What keeps a drone's removable landing leg in its socket is this part, worked by hand on site. Datum: the socket's mouth.

- The socket has an outside thread, M28 x 1.5, over the last 9 mm before its mouth.
- The leg's shoulder rests on the mouth. It is 25.7 mm across and 3 mm thick, and a rubber ring of 1.6 mm cord lies round it.
- Beyond the shoulder the leg is a 22 mm tube. The part stays on the leg when it is taken off.
- Landing loads pass through the leg and socket directly. The part holds up the leg, about 0.1 kg, and keeps it seated under rotor vibration.
- Wet or gloved fingers, no tools.
- Yearly need: 16,000.

The load is small, so grip and a thread that stays put matter more than strength. I mould the collar in PA6-GF30 on a plain core, then bore and thread it, which avoids a mould with an unscrewing core.

It is 15 mm long and 33 mm across. The M28 x 1.5 thread covers the socket's full 9 mm, six turns, with a wall of about 2.4 mm outside it. Next comes a plain recess of 28.3 mm for the leg's shoulder. It leaves 1.3 mm for the 1.6 mm rubber ring, and the squeezed ring drags on the collar and keeps it from shaking loose.

A 3 mm lip with a 22.3 mm hole closes the end. It presses on the shoulder but slides freely along the 22 mm tube. The shoulder can't pass through it, so the collar isn't lost when the leg is off.

Two wings, 42 mm across their tips and 3.4 mm thick, give wet fingers a lever.

The model, in CadQuery:

```python
"""Leg collar. The socket's mouth lies at z = 30, and z runs out of the socket and down the leg."""

import cadquery as cq

DRAFT = 1
LEG_D = 22
SOCKET_END = 30
SOCKET_THREAD = 28
PLUG_FLANGE = 3
COLLAR_FROM, COLLAR_END, COLLAR_D = 21, 36, 33

LEG_FROM = SOCKET_END + PLUG_FLANGE


def collar_outside():
    collar = (
        cq.Workplane("XY", origin=(0, 0, COLLAR_FROM))
        .circle(COLLAR_D / 2)
        .extrude(COLLAR_END - COLLAR_FROM, taper=DRAFT)
        .faces(">Z")
        .edges()
        .fillet(2)
    )
    wings = (
        cq.Workplane("XY", origin=(0, 0, COLLAR_FROM))
        .placeSketch(cq.Sketch().rect(2 * 1.7, 2 * 21).vertices().fillet(1.5))
        .extrude(COLLAR_END - COLLAR_FROM - 3, taper=DRAFT)
    )
    return collar.union(wings)


COLLAR_BORE = [(SOCKET_THREAD, COLLAR_FROM), (SOCKET_THREAD, SOCKET_END), (SOCKET_THREAD + 0.3, SOCKET_END), (SOCKET_THREAD + 0.3, LEG_FROM), (LEG_D + 0.3, LEG_FROM), (LEG_D + 0.3, COLLAR_END)]

bore = (
    cq.Workplane("XZ")
    .polyline([(d / 2, z) for d, z in [(0, COLLAR_FROM), *COLLAR_BORE, (0, COLLAR_END)]])
    .close()
    .revolve(360, (0, 0, 0), (0, 1, 0))
)

result = collar_outside().cut(bore)
```
